- Turns a servo's rotation into the pull of a rod that raises a robot's forearm. Datum: servo axis.
- Servo side: a 20 mm horn with four M3 threads on a 14 mm circle, at 45 degrees to the crank's line.
- Other face: a 5.8 mm pin stands on the servo axis, held by the servo's M3 centre screw, which passes through the crank.
- Rod: its pin is 54 mm from the servo axis and turns in a pressed plain bush, 8 mm outside.
- Torque: 0.41 N m held, 2 N m if something jams.
- Swing: 92 degrees.
- Dry indoor use, 1,000 a year.

A jam sets the size. 2 N m at 54 mm puts 37 N across the end of the crank. I take a straight strip, 9 mm wide, in 2 mm aluminium 5052. Its weakest section is where the fillet from the hub runs out, 13.4 mm from the axis: 37 x 40.6 = 1,500 N mm on 27 mm³, or 56 MPa. The sheet yields at more than three times that.

The hub has a radius of 11 mm, so it covers the horn and leaves 2.3 mm outside the screw holes. The rod's end has a 7.5 mm radius, which leaves a 3.5 mm ring round the bush. Fillets of 6 mm join strip and ends.

Laser cutting gives the outline and holes together. The bush seat is then reamed to 8 mm and masked before black anodising. The centre hole is 3.2 mm, so the pin's screw keeps the crank close to the servo axis.

The model, in CadQuery:

```python
"""Crank."""

from math import cos, radians, sin
import cadquery as cq

T = 2  # sheet thickness
M3_HOLE = 3.4
M3_PIVOT_HOLE = 3.2  # close clearance: it sets the crank's length
BUSH_D = 8
HORN_CIRCLE = 14
TAIL_L = 54


def polar(length, angle, start=(0, 0)):
    return start[0] + length * cos(radians(angle)), start[1] + length * sin(radians(angle))


EYE_R, ROD_W, CRANK_HUB_R = 7.5, 9, 11

HORN_HOLES = [polar(HORN_CIRCLE / 2, a) for a in range(45, 360, 90)]
length = TAIL_L
first_d = M3_PIVOT_HOLE
second_d = BUSH_D
first_r = CRANK_HUB_R
horn_holes = HORN_HOLES

strip = (
    cq.Workplane("XY")
    .box(length, ROD_W, T, centered=(False, True, False))
    .union(cq.Workplane("XY").circle(first_r).extrude(T))
    .union(cq.Workplane("XY").center(length, 0).circle(EYE_R).extrude(T))
)
strip = (
    strip.edges("|Z")
    .filter(lambda e: abs(abs(e.Center().y) - ROD_W / 2) < 0.01)
    .fillet(6)
)
strip = (
    strip.faces(">Z")
    .workplane(origin=(0, 0, 0))
    .pushPoints([(0, 0)])
    .hole(first_d)
    .pushPoints([(length, 0)])
    .hole(second_d)
    .pushPoints(horn_holes)
    .hole(M3_HOLE)
)

result = strip
```
